- Closes a small electronics box on a robot arm that carves wet marble. The board inside reads the motors' position sensors.
- The box is 160 × 110 mm outside, with 6 mm corner radii and an 8 mm wide rim.
- Four M4 threads, 10 mm deep, stand in the rim at ±74 and ±49 mm from the box's centre.
- A 2 mm rubber gasket of the same outline lies between.
- Water spray and stone slurry; IP65.
- A studio's own technician opens it now and then with a hex key.
- Yearly need: 30.

This lid only has to press a gasket evenly and keep doing so after being opened. A flat sheet is enough, so it is laser-cut from 5052-H32, tumbled to take off the sharp edges, and powder-coated against the slurry.

The outline repeats the box's 160 × 110 mm with 6 mm corners, so the gasket is covered to its edge and no ledge collects mud. The screws are up to 148 mm apart, and between them only the lid's stiffness squeezes the rubber. Squeezing solid rubber by a tenth, 0.2 mm, takes about 0.5 MPa, or 4 N on each millimetre of the 8 mm rim. Under that, half the width of a 3 mm lid, 55 mm, would bow 2.9 mm along a long side, which leaves the gasket loose in the middle and lets water in. Even a 5 mm lid would bow 0.6 mm.

So the lid is 5 mm thick, and it is drawn for a gasket of soft closed-cell EPDM sponge, 2 mm thick and squeezed to 1.4 mm. That takes about 0.1 MPa, and the lid then bows only 0.12 mm of the 0.6 mm squeeze. A 3 mm lid would bow 0.58 mm and lose nearly all of it. Over the whole rim it is about 400 N, or 100 N a screw. A hex key easily pulls ten times as much, which would crush the sponge at the corners. So a stainless spacer ring, 7 mm across and 1.4 mm high, stands round each screw, in a gasket hole of 7 mm, and the screws are tightened until the lid rests on the rings. The gasket's designer is asked for the sponge, with its four holes opened from 4.5 to 7 mm, and for the four rings, with a 4.5 mm bore. Over a solid gasket this lid would still leak.

Four 4.5 mm holes clear the M4 screws. A 12 mm screw passes 5 mm of lid and 1.4 mm of squeezed sponge and still has 5.6 mm in the thread, which is enough for this light load. The seal itself has to be proved by a spray test.

The model, in FreeCAD:

```python
"""Converter lid."""

import FreeCAD as App
import Part
from FreeCAD import Vector

CLEARANCE = {3: 3.4, 4: 4.5, 5: 5.5, 6: 6.6, 8: 9, 10: 11, 12: 13.5, 16: 17.5, 24: 26}


def grid(xs, ys):
    return [(x, y) for x in xs for y in ys]


LID_T = 5  # presses a sponge gasket between screws 148 apart
CASKET_HALF = (80, 55)
CASKET_LID_SPOTS = grid((-74, 74), (-49, 49))


def casket_outline(height, radius=6):
    x, y = CASKET_HALF
    block = Part.makeBox(2 * x, 2 * y, height, Vector(-x, -y, 0))
    corners = [e for e in block.Edges if e.BoundBox.ZLength > height / 2]
    return block.makeFillet(radius, corners)


lid = casket_outline(LID_T)
holes = [Part.makeCylinder(CLEARANCE[4] / 2, LID_T + 2, Vector(x, y, -1)) for x, y in CASKET_LID_SPOTS]

result = lid.cut(holes)
Part.show(result)
```
